- Part of a walking robot's pelvis: it joins the lower edges of the two plates that carry the hip drives, so that they can't spread or close.
- Datum: middle of the hip axis; x forward, y left, z up.
- The plates' inner faces are at y = ±97 mm. Each has two counterbored clearance holes for M5 at x = ±8, z = −71; the screws come from outside and reach 8.2 mm past the face.
- Above lie the hip drives, 130 mm in diameter round the y axis.
- Below, a cover's inside curves up to front and rear with a 69 mm radius, round lines along y at z = −9: x = 4 in front, x = −6 behind.
- Load: up to 700 N along y, push or pull, when the laden robot stands on one leg.
- Dry indoor air. 20 a year.

The room between drives and cover is under 12 mm high, so this is a flat bar: 194 mm long, 32 wide and 10 thick. It clears the drives by 1 mm and the cover by 0.9 mm.

It is milled from 7075-T6 plate, and the holes in its ends are drilled in a jig. Each end has two M5 threads, 12 mm deep, which leave 2.5 mm of metal above and below.

The load is small for the section, so a slot 16 mm wide and 152 mm long takes out the middle. Two strips of 8 × 10 mm remain, and 700 N over 160 mm² is 4.4 MPa. The slot stops 21 mm short of each end, so the threads stay in solid metal.

The part in build123d (millimetres):

```python
"""Tie bar."""

import math
from dataclasses import dataclass
from build123d import *

X, Y, Z = Vector(1, 0, 0), Vector(0, 1, 0), Vector(0, 0, 1)
HIP_FACE = 107
TAPPED = {2: 4.5, 2.5: 5.2, 3: 8, 4: 10, 5: 12, 6: 14.5, 8: 17}  # depth of a screw's blind hole, by thread
NIP = 0.03  # the seat of a bearing's ring is this much shorter than the ring


@dataclass(frozen=True)
class Port:
    """A drive's twin socket and its plugs, each with two power and two CAN contacts; sizes are width, height, length."""
    name: str
    socket: tuple
    nose: tuple
    body: tuple
    pitch: float  # between the two plugs


LARGE_PORT = Port("Large", (37, 9, 11), (14.4, 7, 7), (16, 8.6, 14), 19)  # XT60 with two signal pins


@dataclass(frozen=True)
class Drive:
    name: str
    od: float  # housing
    length: float  # output face to the back of the cap
    bore: float  # takes the reducer
    ring: float  # thickness of the plate that it is mounted to
    front: tuple  # mounting screws: thread, circle
    rear: tuple  # cap screws and dowels: diameter, circle
    cap: float  # its height, and the depth of its screws' holes
    out: tuple  # output screws: thread, circle
    hub: tuple  # seal land, spigot, dowel
    seal: tuple  # lip seal: outside, width
    bearing: tuple  # crossed roller bearing: bore, outside, width, roller circle, roller
    clamp: float  # disc between that bearing and a flexspline
    gear: tuple  # fixed ring: width, pitch diameter, screw circle, screws
    slow: tuple  # flexspline or carrier: boss, bore, thread, screw circle, length ahead of the ring
    fast: tuple  # wave generator or sun: hub, its length behind the ring, shaft, depth of its flat
    motor: tuple  # stack, length over the windings, stator bore, rotor bore
    journal: tuple  # rotor bearing: bore, outside, width
    magnet: tuple  # rotor encoder ring: bore, outside, pole pairs of its outer track
    board: tuple  # driver: name, diameter, screw circle
    port: Port
    mouth: float  # of the socket, from the axis
    ratio: int
    rating: tuple  # N m continuous (motor x ratio x efficiency, or the reducer's limit), N m peak, degrees a second
    pins: tuple = None  # carry the torque from reducer to hub: diameter, length, depth in the hub
    dowels: tuple = ((0,), 0.1)  # in the output face: angles, play in the link
    screws: tuple = (30, 90, 150)  # angles of the cap's screws, to each side of the socket
    gap_pad: tuple = None  # leads the heat of the driver's switches to a rib of the cap: width, length
    variant: str = ""  # names a second reducer for the same housing
    like: object = None  # the drive whose cap, output bearing and seal it shares

    base = property(lambda d: d.like or d)
    reducer = property(lambda d: f"Reducer {d.name}{d.variant}")
    planetary = property(lambda d: d.ratio > 0)
    large = property(lambda d: d.board[0] == "Large")
    cooled = property(lambda d: d.gap_pad is not None)
    stage = property(lambda d: math.isqrt(d.ratio))  # ratio of each of the two planetary stages
    sun = property(lambda d: d.gear[1] // (d.stage - 1))  # module 1: pitch diameters are numbers of teeth
    planet = property(lambda d: (d.gear[1] - d.sun) // 2)
    stator = property(lambda d: d.bore + 2 * SLEEVE_T)
    reader = property(lambda d: d.magnet[2] * POLE / math.pi - TRACK_GAP / 2)  # the rotor's sensor lies between the two tracks
    z_front = property(lambda d: -d.ring - 1)
    z_seal = property(lambda d: -1.2 - d.seal[1])
    z_clamp = property(lambda d: d.z_front + PROUD - NIP)
    z_bearing = property(lambda d: d.z_front + PROUD - d.bearing[2])
    z_cover = property(lambda d: -17 if d.large else d.z_bearing - 3)
    z_slow = property(lambda d: d.z_bearing - d.clamp)
    z_gear = property(lambda d: d.z_slow - d.slow[4])
    z_plate = property(lambda d: d.z_gear - d.gear[0])
    z_deck = property(lambda d: d.z_slow - DECK_T)
    z_planets = property(lambda d: d.z_deck - GEAR_GAP - round(0.54 * (d.z_deck - d.z_plate)))
    z_spider = property(lambda d: d.z_planets - GEAR_GAP - SPIDER_T)
    z_journal = property(lambda d: d.z_plate - d.fast[1] - CIRCLIP_ROOM - d.journal[2])
    z_circlip = property(lambda d: d.z_journal + d.journal[2] + CIRCLIP_PLAY)
    z_stack = property(lambda d: d.z_plate - MOTOR_GAP - (d.motor[1] + d.motor[0]) / 2)
    z_winding = property(lambda d: d.z_plate - MOTOR_GAP - d.motor[1])
    z_cap = property(lambda d: d.cap - d.length)
    z_board = property(lambda d: CAP_FLOOR + BOARD_ROOM + BOARD_T - d.length)
    z_magnet = property(lambda d: d.z_board + 2.3)
    z_tracks = property(lambda d: d.z_board + CHIP_H + READ_GAP)


PROUD = 1.5  # the output bearing stands out of the housing and centres it in its plate
MOTOR_GAP = 6.5
SLEEVE_T = 0.5
DECK_T = 8
SPIDER_T = 2
GEAR_GAP = 0.3
CAP_FLOOR = 2.4
BOARD_ROOM = 5
BOARD_T = 1.6
POLE, TRACK_GAP, CHIP_H, READ_GAP = 1.28, 3.6, 0.9, 0.4  # nonius ring and its sensor, to the sizes of the iC-MU
CIRCLIP_PLAY = 0.02
CIRCLIP_ROOM = 2.5
L = Drive("L", od=100, length=97, bore=85, ring=9, front=(5, 88), rear=(4, 92.5), cap=12, out=(6, 40), hub=(62, 25, 4), seal=(72, 4), bearing=(50, 80, 13, 64.3, 4.9), clamp=0,
          gear=(20, 70, 78, 6), slow=(60, 20, 5, 32, 3), fast=(20, 1, 9, 1), motor=(23, 34, 63, 51), journal=(15, 24, 7), magnet=(41, 56, 64), board=("Large", 82, 72),
          port=LARGE_PORT, mouth=54, ratio=36, rating=(77, 200, 570), pins=(5, 10, 5), screws=(30, 60, 90, 120, 150), gap_pad=(8, 46))
XL = Drive("XL", od=130, length=104, bore=115, ring=9, front=(5, 114), rear=(4, 122.5), cap=12, out=(6, 60), hub=(82, 40, 4), seal=(92, 4), bearing=(70, 100, 13, 84.2, 4.9), clamp=0,
           gear=(23, 96, 107, 6), slow=(80, 30, 5, 50, 3), fast=(20, 1, 12, 1.5), motor=(25, 38, 87, 72), journal=(15, 24, 7), magnet=(41, 56, 64), board=("Large", 82, 72),
           port=LARGE_PORT, mouth=60, ratio=25, rating=(96, 270, 600), pins=(5, 10, 5), gap_pad=L.gap_pad)
BRIDGE_Z = (66, 80)
BRIDGE_SCREWS = (-30, -10, 10, 30)
TIE_X, TIE_Z, TIE_SCREWS = 16, (-76, -66), (-8, 8)
HIP_PLATE_Y = HIP_FACE - 1 - XL.ring
CUT = Mode.SUBTRACT


def frame(origin, z, x=None):
    """A place whose z axis points along z."""
    return Plane(origin, x_dir=x, z_dir=z).location


def outline(nodes, grow=0):
    """The face inside a belt laid anticlockwise round circles (u, v, radius); a negative radius is a hollow, none a corner."""
    nodes = [(n[0], n[1], (n[2] if len(n) > 2 else 0) + grow) for n in nodes]
    runs = []
    for (u0, v0, r0), (u1, v1, r1) in zip(nodes, nodes[1:] + nodes[:1]):
        way = math.atan2(v1 - v0, u1 - u0) - math.asin((r1 - r0) / math.hypot(u1 - u0, v1 - v0))
        out = Vector(math.sin(way), -math.cos(way))
        runs.append((Vector(u0, v0) + out * r0, Vector(u1, v1) + out * r1))
    edges = []
    for (a, b), (c, _) in zip(runs, runs[1:] + runs[:1]):
        edges.append(Edge.make_line(a, b))
        if (c - b).length > 1e-6:
            edges.append(Edge.make_tangent_arc(b, b - a, c))
    return Face(Wire(edges))


def box_of(u0, u1, v0, v1, r=0):
    return [(u0 + r, v0 + r, r), (u1 - r, v0 + r, r), (u1 - r, v1 - r, r), (u0 + r, v1 - r, r)]


def slab(shape, axis, a, b, mode=Mode.ADD, grow=0):
    """Extrudes an outline or a sketch from a to b along "x", "y" or "z"."""
    face = outline(shape, grow) if isinstance(shape, list) else shape
    plane, way = {"x": (Plane.YZ.offset(a), X), "y": (Plane.XZ.offset(-a), Y), "z": (Plane.XY.offset(a), Z)}[axis]
    return extrude(face.moved(plane.location), amount=abs(b - a), dir=way * math.copysign(1, b - a), mode=mode)


def post(places, diameter, z0, z1, mode=Mode.ADD):
    """A cylinder from z0 to z1 at each place."""
    with Locations(*[p * Pos(0, 0, (z0 + z1) / 2) for p in (places if isinstance(places, list) else [places])]):
        Cylinder(diameter / 2, abs(z1 - z0), mode=mode)


def holes(places, diameter, depth):
    post(places, diameter, -depth, 0, CUT)


def tapped(places, thread):
    holes(places, thread, TAPPED[thread])


def hip_plate_screws(y):
    """Places of the screws into the bridge, which joins the plates above the drives, and into the tie bar."""
    way = Y * math.copysign(1, y)
    return [frame((x, y, sum(BRIDGE_Z) / 2), way) for x in BRIDGE_SCREWS], [frame((x, y, sum(TIE_Z) / 2), way) for x in TIE_SCREWS]


with BuildPart() as bar:
    slab(box_of(-TIE_X, TIE_X, -HIP_PLATE_Y, HIP_PLATE_Y, 2), "z", *TIE_Z)
    slab([(0, -68, 8), (0, 68, 8)], "z", *TIE_Z, CUT)
    for way in (1, -1):
        tapped(hip_plate_screws(way * HIP_PLATE_Y)[1], 5)

result = bar.part
```
